Two casters carry the tail of a loaded cart, each below an upright leg. The leg starts under a crossbeam, whose underside is 369 mm above the floor at the leg's axis and rises toward the tail by 4.5°. It ends on a level, 30 mm wide sole plate, 142 mm above the floor. The caster's wheel axle is 50 mm above the floor and up to 77 mm ahead of the leg's axis. Worst is a 20 mm door sill at full load: 1.1 kN upward and 1.5 kN toward the nose, both at that axle. With two on each cart, 1,200 are made a year.

At the top, the sill's blow bends the leg by 1.5 kN × 319 mm + 1.1 kN × 77 mm = 563 N m. A square tube of 30 × 30 × 3 mm has a section modulus of about 2,480 mm³ with its rounded corners, so it sees 227 MPa, under the 355 MPa of S355. In 25 × 25 × 3 mm the stress would be 354 MPa, with nothing to spare, and about 440 MPa when the caster strikes at 45°, and the leg would stay bent.

The 30 mm width also matches the sole, so the sides are flush and easy to weld.

The leg is stock tube, sawn to 227 mm on its axis. One end is cut square for the level sole and the other at 4.5° for the sloping beam, which leaves no wedge-shaped gap to fill with weld. A square tube is as strong sideways as toward nose and tail, which matters because a caster swivels and can strike from any direction. Across its corners it is a quarter weaker, with a section modulus of about 1,900 mm³: a sill met at full load with the caster turned by 45° bends it there by about 550 N m, which is about 290 MPa. This sets the wall at 3 mm. With 2 mm the section modulus there would be about 1,400 mm³ and the stress 393 MPa, and the corners would yield.

The model, in OpenSCAD:

```openscad
// Deck leg, lying along x: its square end, which stands on the sole, is at x = 0, and z points to the cart's nose.

$fn = 96;

// The point (x, z) turned anticlockwise and carried to about.
function turned(x, z, angle, about = [0, 0]) =
    about + [x * cos(angle) - z * sin(angle), x * sin(angle) + z * cos(angle)];

wheel_d = 100;
arm_angle = 40;
leg_z = 137;
wheel_x = -302;
square_30 = [30, 30, 3];  // tube: across, high, wall; the wall bears a sill met with the caster turned by 45 degrees
pivot_x = 544;
beam_slope = 8.5;
pivot_z = wheel_d / 2 - turned(wheel_x, leg_z, arm_angle)[1];
deck_pivot = [-374, 121];
deck_slope = 4.5;
deck_axis = [-6, -5];
deck_top = 31;
deck_t = 3;
square_25 = [25, 25, 2];
frame_top = deck_top - deck_t;
frame_bottom = frame_top - square_25[1];
shoulder_x = 577;
leg_x = shoulder_x + square_30[1] / 2;
caster_h = 130;
sole_t = 12;

// Points (x, z) on the cart
pivot = turned(deck_pivot[0], deck_pivot[1], -beam_slope, [pivot_x, pivot_z]);
deck = turned(-deck_axis[0], -deck_axis[1], deck_slope, pivot);
legs = turned(leg_x, frame_bottom, deck_slope, deck);
leg_l = legs[1] - caster_h - sole_t;

function corner_r(section) = section[2] + 1;

module rounded_rectangle(w, h, r) {
    offset(r = r)
        square([w - 2 * r, h - 2 * r], center = true);
}

// Rectangular tube along x.
module tube(section, start, end) {
    w = section[0];
    h = section[1];
    t = section[2];
    translate([start, 0, 0])
        rotate([90, 0, 90])
            linear_extrude(end - start)
                difference() {
                    rounded_rectangle(w, h, corner_r(section));
                    rounded_rectangle(w - 2 * t, h - 2 * t, corner_r(section) - t);
                }
}

// All beyond a saw cut through the axis at x, leaning toward +x with height.
module mitre(x, angle) {
    size = 2 * square_30[1];
    translate([x, 0, 0])
        rotate([0, angle, 0])
            translate([0, -size / 2, -size / 2])
                cube(size);
}

module deck_leg() {
    difference() {
        tube(square_30, 0, leg_l + 10);
        mitre(leg_l, -deck_slope);
    }
}

deck_leg();
```
